In the rotor drive of a toy aircraft, this part takes power from a motor's pinion and turns the rotor's shaft at up to 13,300 rpm. The pinion is acetal with 13 teeth of module 0.3, a 20° pressure angle and a profile shift of +0.3, on an axis 6 mm away. The shaft has a 1.46 mm journal that ends in a shoulder, and above it a spindle 8.2 mm long, 1.2 mm ±0.015 over its knurl. Measured from that shoulder, the pinion reaches from -0.3 to +2.7 mm. A propeller presses onto the same spindle above and needs at least 5.5 mm of it. The part must never slip or come off when the propeller is pulled. It runs dry in an open cup of 5 mm radius, with torque peaks of 3.7 mN m. Make 800,000 a year.

The centre distance fixes the tooth count: 2 x 6 / 0.3 = 40, less the pinion's 13, gives 27. A profile shift of -0.3 balances the pinion's, so the centres stay standard. The tip diameter is 8.5 mm, which clears the cup's wall by about 0.8 mm.

PA6 is chosen because it runs dry against acetal better than acetal on itself. Injection moulding forms the teeth and bore in one shot.

A width of 2.2 mm stays inside the pinion's 3 mm and leaves 6 mm of spindle for the propeller. The peak tooth load is 3.7 / 4.05 = 0.91 N, or 4.6 MPa at the root with a form factor of 0.3, which is light for nylon.

The bore is 1.12 mm ±0.03, so it is between 0.035 and 0.125 mm tight on the knurl. Its edges stay sharp, without a chamfer, so that the full face rests on the shaft's narrow shoulder. The disc is plain, with no hub or web, because at this size there is nothing to lighten.

The part in CadQuery (millimetres):

```python
"""Gear wheel."""

import math
import cadquery as cq

MODULE = 0.3
WHEEL_TEETH = 27
PROFILE_SHIFT = 0.3
BACKLASH = 0.09
SPINDLE_D = 1.2
WHEEL_GRIP = 0.08
WHEEL_T = 2.2


def gear_outline(teeth, shift):
    """Involute teeth of 20 degrees, one of them on +x."""
    pitch = MODULE * teeth / 2
    base, tip, root = pitch * math.cos(math.radians(20)), pitch + MODULE * (0.9 + shift), pitch - MODULE * (1.3 - shift)
    involute = lambda r: math.tan(a := math.acos(min(base / r, 1))) - a
    thickness = MODULE * (math.pi / 2 + 2 * shift * math.tan(math.radians(20))) - BACKLASH / 2
    half = lambda r: thickness / (2 * pitch) + involute(pitch) - involute(r)
    start = max(base, root)
    middle = start + 0.4 * (tip - start)
    at = lambda r, a: (r * math.cos(a), r * math.sin(a))
    outline = cq.Workplane("XY").moveTo(*at(start, -half(start)))
    for k in range(teeth):
        a, b = 2 * math.pi * k / teeth, 2 * math.pi * (k + 1) / teeth
        outline = (
            outline.threePointArc(at(middle, a - half(middle)), at(tip, a - half(tip)))
            .lineTo(*at(tip, a + half(tip)))
            .threePointArc(at(middle, a + half(middle)), at(start, a + half(start)))
            .threePointArc(at(root, (a + b) / 2), at(start, b - half(start)))
        )
    return outline.close()


wheel = (
    gear_outline(WHEEL_TEETH, -PROFILE_SHIFT)
    .extrude(WHEEL_T)
    .faces(">Z")
    .workplane(origin=(0, 0, WHEEL_T))
    .hole(SPINDLE_D - WHEEL_GRIP)  # left sharp, to stop on the shaft's shoulder
)

result = wheel
```
